- Braces an upright wall against a horizontal base on a gantry's carriage; one stands at each side. Datum: the corner where the wall's front face meets the base's top.
- Base: M5 screws come up from below at 30, 100 and 170 mm in front of the wall, 6 mm in from the base's side edge. The base ends 204 mm in front of the wall.
- Wall: M5 screws come through from behind at heights 25, 100 and 175, in the same plane.
- Keep clear: 11 mm wide screw recesses in the base, centred 18 mm in from its side edge, and a bar on the wall from height 200 up.
- Load: 1.43 kN, up or down, acts 75 mm behind the wall's face and is shared by two gussets: 54 N m each.
- Dry workshop; 600 a year.

A flat triangle with an open middle carries 54 N m easily: over the 175 mm to the top screw that is about 310 N. The blank is laser cut from 6061-T6 plate. The edges are then milled, because the two that meet wall and base set the corner square.

The thickness is 12 mm. That holds M5 threads in the edge, and the plate just clears the base's screw recesses, which begin 12.5 mm in from the side.

At 190 x 198 it reaches past the outermost screws and stays 2 mm under the bar on the wall. The window leaves 24 mm rims along both legs, so the 13 mm threads and their core holes end in solid metal. A 17 mm strut closes the triangle, and the window's corners have 7 mm radii.

The model, in OpenSCAD:

```openscad
// Gusset.

$fn = 96;
eps = 0.01;

// M5 thread
M5_D = 5;
M5_PITCH = 0.8;
M5_CORE = 4.2;

RUN_OUT = 2.5;  // pitches of core hole under a blind thread
EDGE = 0.5;  // chamfer round the outlines of the milled plates
WALL = 12;
EDGE_THREAD = 13;
GUSSET_L = 190;
GUSSET_H = 198;
GUSSET_TOP = 20;
GUSSET_NOSE = 50;
GUSSET_RIM = 24;
GUSSET_STRUT = 17;
GUSSET_R = 7;
GUSSET_FEET = row(3, 70, 100);
GUSSET_BACKS = row(3, 75, 100);

GUSSET_OUTLINE = [
    [0, 0],
    [GUSSET_L, 0],
    [GUSSET_L, GUSSET_NOSE],
    [GUSSET_TOP, GUSSET_H],
    [0, GUSSET_H]
];

slope = atan2(GUSSET_H - GUSSET_NOSE, GUSSET_L - GUSSET_TOP);

// Centres of the window's corner radii
near = GUSSET_RIM + GUSSET_R;
far = GUSSET_L - GUSSET_RIM - GUSSET_R;
WINDOW_CENTRES = [
    [near, near],
    [far, near],
    [far, under_strut(far)],
    [near, under_strut(near)]
];

function row(count, pitch, about = 0) =
    [for (k = [0 : count - 1]) about + pitch * (k - (count - 1) / 2)];

// Height of a corner centre that leaves the strut its full width
function under_strut(x) =
    GUSSET_H - (x - GUSSET_TOP) * tan(slope) - (GUSSET_STRUT + GUSSET_R) / cos(slope);

// A blind tapped hole up along z, with its core hole beyond the thread.
module tapped(depth) {
    translate([0, 0, -eps]) {
        cylinder(h = depth + eps, d = M5_D);
        cylinder(h = depth + RUN_OUT * M5_PITCH + eps, d = M5_CORE);
    }
}

// A plate on z = 0 with the edges of both faces chamfered.
module plate(outline, thickness) {
    hull() {
        translate([0, 0, EDGE])
            linear_extrude(thickness - 2 * EDGE)
                polygon(outline);
        linear_extrude(thickness)
            offset(delta = -EDGE)
                polygon(outline);
    }
}

module window_prism(h, r1, r2) {
    hull()
        for (p = WINDOW_CENTRES)
            translate(p)
                cylinder(h = h, r1 = r1, r2 = r2);
}

// The window, flared at both faces for its chamfers.
module gusset_window() {
    translate([0, 0, -eps])
        window_prism(WALL + 2 * eps, GUSSET_R, GUSSET_R);
    translate([0, 0, -eps])
        window_prism(EDGE + eps, GUSSET_R + EDGE + eps, GUSSET_R);
    translate([0, 0, WALL - EDGE])
        window_prism(EDGE + eps, GUSSET_R, GUSSET_R + EDGE + eps);
}

module gusset() {
    difference() {
        plate(GUSSET_OUTLINE, WALL);
        gusset_window();
        for (u = GUSSET_FEET)
            translate([u, 0, WALL / 2])
                rotate([-90, 0, 0])
                    tapped(EDGE_THREAD);
        for (v = GUSSET_BACKS)
            translate([0, v, WALL / 2])
                rotate([0, 90, 0])
                    tapped(EDGE_THREAD);
    }
}

gusset();
```
